This plate clamps a soft rubber wiper to the end of a ball guide and keeps coarse chips off it, while a hardened table slides past on all sides but the lower one; it must never touch the table's raceways. Taking the centre at ball level as datum, M2 screws pass at ±2.8 mm and press it on two bosses, and pegs 1.5 mm across stand at ±9 mm. The table's channel is 23.5 mm wide with its roof 3.7 mm up, the raceways are hollows of 1.5 mm radius about points at ±11.5 mm, and the fixed body is 3.5 mm below. The air may be damp, and the yearly need is 6,000.

A flat piece with four holes suits a compound die, which makes holes and outline in one stroke and so keeps the edge true to the holes. That matters here, since the edge runs close to ground raceways. I use 304 stainless, 0.4 mm thick, which needs no plating in damp air.

The body of the plate is 22.5 mm wide and 6.6 mm high, which leaves 0.5 mm at the channel's sides and 0.4 mm under its roof. Ears of 1.1 mm radius reach into the raceways to back the rubber there, and stay 0.4 mm off the surface.

Two 2.2 mm screw holes alone could let the plate tilt, and its ears are far out. So slots 1.6 mm high fit over the pegs, with 0.05 mm above and below. They are 2.1 mm long, so the spacing of the pegs isn't critical.

The model, in build123d:

```python
"""Scraper plate."""

from build123d import *

CLEAR = {2: 2.2, 3: 3.4, 4: 4.5}
ROOT_R = 0.5
BALL_X = 11.5
BALL_Z = 21
BLOCK_X = 11.25
BLOCK_TOP = 24.3
COVER_H = 2 * (BLOCK_TOP - BALL_Z)
COVER_SCREW_X = 2.8
SCRAPER_T, SCRAPER_EAR = 0.4, 1.1
PEG_X = 9
PEG_SLOT_L = 2.1
PEG_SLOT_W = 1.6
SIDES = (-1, 1)


def scraper_outline(half_width, top, ear, hole):
    """It stands clear inside the table's channel; its ears, of radius ear about the balls' lines, reach into the raceways. Drawn flat: y is up, from ball level."""
    with BuildSketch() as sketch:
        with Locations((0, (top - COVER_H / 2) / 2)):
            RectangleRounded(2 * half_width, top + COVER_H / 2, ROOT_R)
        with Locations(*[(s * BALL_X, 0) for s in SIDES]):
            Circle(ear)
        with Locations(*[(s * COVER_SCREW_X, 0) for s in SIDES]):
            Circle(hole / 2, mode=Mode.SUBTRACT)
        with Locations(*[(s * PEG_X, 0) for s in SIDES]):
            SlotOverall(PEG_SLOT_L, PEG_SLOT_W, mode=Mode.SUBTRACT)
    return sketch.sketch


with BuildPart() as plate:
    extrude(scraper_outline(BLOCK_X, COVER_H / 2, SCRAPER_EAR, CLEAR[2]), SCRAPER_T)

result = plate.part
```
